- Job: close the mouth of a pocket in the top of a robot's base, so that dirt and dropped screws stay out.
- Datum: the robot's vertical first axis.
- The mouth is a curved slot, 24 mm wide. Its centre line has a radius of 113 mm and runs 18 degrees to each side of straight back, with half-round ends. The walls are upright for the first 6.9 mm.
- A steel stop pin stands in the middle of the slot. Its stem is 13 mm across at the rim and thickens slightly below; its head, 12 mm across, stands above the rim. A polyurethane buffer sleeve, 20 mm across, is bonded on the head after this part is in.
- The turning shoulder passes 1 mm above the rim.
- In a crash the pin bends along the slot to either side. The part must not hold it back, and is then renewed.
- Indoors, visible, on a white machine.
- 1,500 a year.

The part has to shut a slot in normal use and count for nothing in a crash. A rigid lid would have to break, and could jam in front of the pin. I choose white closed-cell foam: it keeps dirt out, and the pin tears through it.

The outline is the slot itself, 24 mm wide on a radius of 113, so the foam fills the mouth without a gap. It is 5 mm thick, so it lies where the walls are upright, and is bonded in flush, because only 1 mm is free above the rim. One hole of 13 mm passes over the 12 mm head and then sits snugly on the stem.

Both faces are flat and every edge is square, so it is cut from sheet on a steel-rule die. The die costs little and makes the curved outline and the hole in one stroke.

CAD program (FreeCAD, mm):

```python
"""J1 stop filler. White closed-cell foam keeps dirt out of the pocket; the pin tears through it as it bends.

The origin is on the pin's axis, at the foam's underside; the robot's first axis stands at x = 113."""

import math
import FreeCAD as App
import Part
from FreeCAD import Vector

STOP_R = 113
STOP_STEM = (19, 13, 62, 3)
STOP_POCKET_W = 24
STOP_SWING = 18
STOP_FILLER_T = 5


def polar(r, angle):
    a = math.radians(angle)
    return Vector(r * math.cos(a), r * math.sin(a), 0)


def stop_mouth():
    """The mouth of the stop pin's pocket follows the circle of the shoulder's lug, which strikes the pin, so that the bent pin stays in front of it."""
    r = STOP_POCKET_W / 2
    start, end = 180 - STOP_SWING, 180 + STOP_SWING
    outer, inner = STOP_R + r, STOP_R - r
    start_tip = polar(STOP_R, start) + polar(r, start - 90)
    end_tip = polar(STOP_R, end) + polar(r, end + 90)
    arcs = [
        Part.Arc(polar(outer, start), polar(outer, 180), polar(outer, end)),
        Part.Arc(polar(outer, end), end_tip, polar(inner, end)),
        Part.Arc(polar(inner, end), polar(inner, 180), polar(inner, start)),
        Part.Arc(polar(inner, start), start_tip, polar(outer, start)),
    ]
    return Part.Face(Part.Wire([arc.toShape() for arc in arcs]))


filler = stop_mouth().translated(Vector(STOP_R, 0, 0)).extrude(Vector(0, 0, STOP_FILLER_T))
filler = filler.cut(Part.makeCylinder(STOP_STEM[1] / 2, 40, Vector(0, 0, -20)))

result = filler
Part.show(result)
```
